Contractors fill a drone's 20 L spray tank from cans and hoses in the field, and leaves and lumps must stay out. The strainer hangs in the filler neck, whose bore is 100 mm. A ledge 5 mm below the neck's rim narrows it to 95 mm, and the cap's gasket closes on the rim above. The tank's breather sits in the cap, so during filling the air can leave only through the neck. Anything thicker than about 1.5 mm should be caught; a finer filter follows at the outlet. Twenty litres should run through within a minute. It is lifted out by hand for rinsing and meets all common crop chemicals. We need 2,000 a year.

Polypropylene stands up to the chemicals and moulds well at 1.5 mm, so the strainer is one moulded basket.

Its 99 mm rim rests on the ledge with 2 mm all round. At 1.5 mm thick it stays below the neck's rim, so the cap seals whether the strainer is in or not. The basket is 60 mm deep and narrows from 94 to 82 mm, which frees it from the mould's core and from the neck.

The mould forms the floor's openings without slides: 42 slits of 13 × 1.5 mm, in two rings. They give 819 mm². With the basket full, water leaves through them at about 0.65 m/s, so 20 L would take some 40 seconds if the tank's air could get out freely. With these slits alone it can't: the water covers every slit, and after well under a litre the trapped air holds it up. The rest only gurgles through, and the minute is missed. So the side has 30 upright slits of 1.5 × 35 mm that start 20 mm above the floor's underside. With the water 40 mm deep, the floor alone then passes 20 L in about 46 seconds, while the air leaves through the slits above the water. It rises to them between basket and neck, where about 3.5 mm is free at the slits' tops and more below. Over 35 mm the side slopes out by 3.5 mm, more than its wall's thickness, so core and cavity form these slits without slides too. Even with the side slits, a layer of leaves on the floor slows the filling; the basket then has to be emptied.

CAD program (build123d, mm):

```python
"""Strainer. The underside of its rim, which rests on the neck's ledge, lies on z = 0; the basket hangs down from there."""

from build123d import *

FILLER_BORE = 100
LEDGE_R = 47.5
STRAINER_T, STRAINER_H, STRAINER_RIM, STRAINER_MOUTH, STRAINER_FLOOR = 1.5, 60, FILLER_BORE / 2 - 0.5, LEDGE_R - 0.5, 41


def outline(points, plane=Plane.XZ, radius=0):
    """A closed polygon on a plane; with a radius its corners are rounded."""
    with BuildSketch(plane) as sketch:
        with BuildLine():
            Polyline(*points, close=True)
        make_face()
        if radius:
            fillet(sketch.vertices(), radius)
    return sketch.sketch


mouth, floor = STRAINER_MOUTH, STRAINER_FLOOR
with BuildPart() as part:
    revolve(outline([(0, -STRAINER_H), (floor, -STRAINER_H), (mouth, 0), (STRAINER_RIM, 0), (STRAINER_RIM, STRAINER_T), (mouth - STRAINER_T, STRAINER_T),
                     (floor - STRAINER_T, STRAINER_T - STRAINER_H), (0, STRAINER_T - STRAINER_H)]))
    with BuildSketch(Plane.XY.offset(-STRAINER_H)):
        for radius, count in ((14, 12), (30, 30)):
            with PolarLocations(radius, count):
                Rectangle(13, 1.5)
    extrude(amount=STRAINER_T, mode=Mode.SUBTRACT)
    with BuildSketch(Plane.XY.offset(20 - STRAINER_H)):  # slits in the side let the tank's air out above the water
        with PolarLocations(44, 30):
            Rectangle(8, 1.5)
    extrude(amount=35, mode=Mode.SUBTRACT)

result = part.part
```
